- Carries the drive from an overload clutch to an outside gear in a toy rover. Everything on it turns with it.
- Datum: the gear end, x = 0 (mm).
- Gear: hexagon socket 5.1 across flats, x 0 to 9.4; an M3 × 6 screw and washer hold it and enter the shaft by 4.1.
- First bush: hexagon socket 4.94, x 9.4 to 31.0.
- Retaining clip: DIN 6799 for a 4 mm groove, 0.7 thick, against the bush's end at x 31.0.
- Clutch dog: hexagon socket 5.08, x 31.7 to 56.9.
- Second bush: hexagon socket 4.94, x 57.2 to 78.8; a second M3 × 6 screw enters by 5.5.
- Loads: up to 0.5 N m from dog to gear, where the clutch slips at the latest; a spring pushes clip and second bush apart with up to 28 N.
- Indoors, lightly greased. 50,000 a year.

Four neighbours have hexagon sockets, so the shaft is drawn hexagon bar, 5 mm across flats. The bar gives the drive faces without milling, and the lathe only faces, chamfers and grooves it. Free-cutting steel suits that and the small taps; nickel plating keeps rust off.

It is 78.8 mm long and ends flush with the second bush. The clip's groove starts at 31.0 mm, is 0.75 mm wide and goes down to 4 mm diameter. This is the weakest section, and the full torque passes it: 16 × 500 / (π × 4³) = 40 MPa, far below what the steel takes.

Both ends are tapped M3, 8 mm deep in 2.5 mm holes drilled to 10 mm, so neither screw bottoms. One screw holds the gear, the other the bush that the spring pushes on. Small chamfers at both ends lead the shaft into the tight bushes.

CAD program (FreeCAD, mm):

```python
"""Hinge shaft. The gear end is at z = 0 and the shaft runs toward -z, so the brief's x is -z here."""

import math

import FreeCAD as App
import Part
from FreeCAD import Vector

END_CHAMFER = 0.3
SHAFT_AF, SHAFT_NEAR = 5, 44.4
BUSH_Y = 23.4
FAR_BUSH_Y = 22.8
BUSH_FLANGE = 1.6
BUSH_L = 10
SPIGOT_L = 10
SHAFT_FAR = FAR_BUSH_Y + BUSH_FLANGE + BUSH_L
CLIP_Y = SPIGOT_L - BUSH_Y
CLIP_GROOVE_D = 4
CLIP_T = 0.7


def chamfered(flats, z0, z1):
    """What is left of a hexagon bar when both its ends are chamfered."""
    end, run = flats / 2 - END_CHAMFER, flats / 2
    low = Part.makeCone(end, end + run, run, Vector(0, 0, z0))
    middle = Part.makeCylinder(end + run, z1 - z0 - 2 * run, Vector(0, 0, z0 + run))
    high = Part.makeCone(end + run, end, run, Vector(0, 0, z1 - run))
    return low.multiFuse([middle, high])


SHAFT_L, TAP_D, TAP_DRILL, TAP_L, TAP_DRILL_L = SHAFT_NEAR + SHAFT_FAR, 3, 2.5, 8, 10
GROOVE_AT, CLIP_GROOVE_W = SHAFT_NEAR + CLIP_Y, CLIP_T + 0.05  # from the gear end


def tapped_hole(z, way):
    """A tapped hole with its drill point, from height z along z in the direction way (1 or -1)."""
    r, point = TAP_DRILL / 2, TAP_DRILL / 2 / math.tan(math.radians(59))
    axis = Vector(0, 0, way)
    thread = Part.makeCylinder(TAP_D / 2, TAP_L, Vector(0, 0, z), axis)
    drill = Part.makeCylinder(r, TAP_DRILL_L - TAP_L, Vector(0, 0, z + way * TAP_L), axis)
    tip = Part.makeCone(r, 0, point, Vector(0, 0, z + way * TAP_DRILL_L), axis)
    return thread.multiFuse([drill, tip]).removeSplitter()


corner_r = SHAFT_AF / 2 / math.cos(math.radians(30))
corners = [
    Vector(corner_r * math.cos(math.radians(60 * i)), corner_r * math.sin(math.radians(60 * i)), 0)
    for i in range(6)
]
shaft = Part.Face(Part.makePolygon(corners + corners[:1])).extrude(Vector(0, 0, -SHAFT_L))
shaft = shaft.common(chamfered(SHAFT_AF, -SHAFT_L, 0))

groove_base = Vector(0, 0, -GROOVE_AT - CLIP_GROOVE_W)
groove = Part.makeCylinder(SHAFT_AF, CLIP_GROOVE_W, groove_base).cut(
    Part.makeCylinder(CLIP_GROOVE_D / 2, CLIP_GROOVE_W, groove_base)
)
shaft = shaft.cut(groove)

shaft = shaft.cut(tapped_hole(0, -1))
shaft = shaft.cut(tapped_hole(-SHAFT_L, 1))

result = shaft.removeSplitter()
Part.show(result)
```
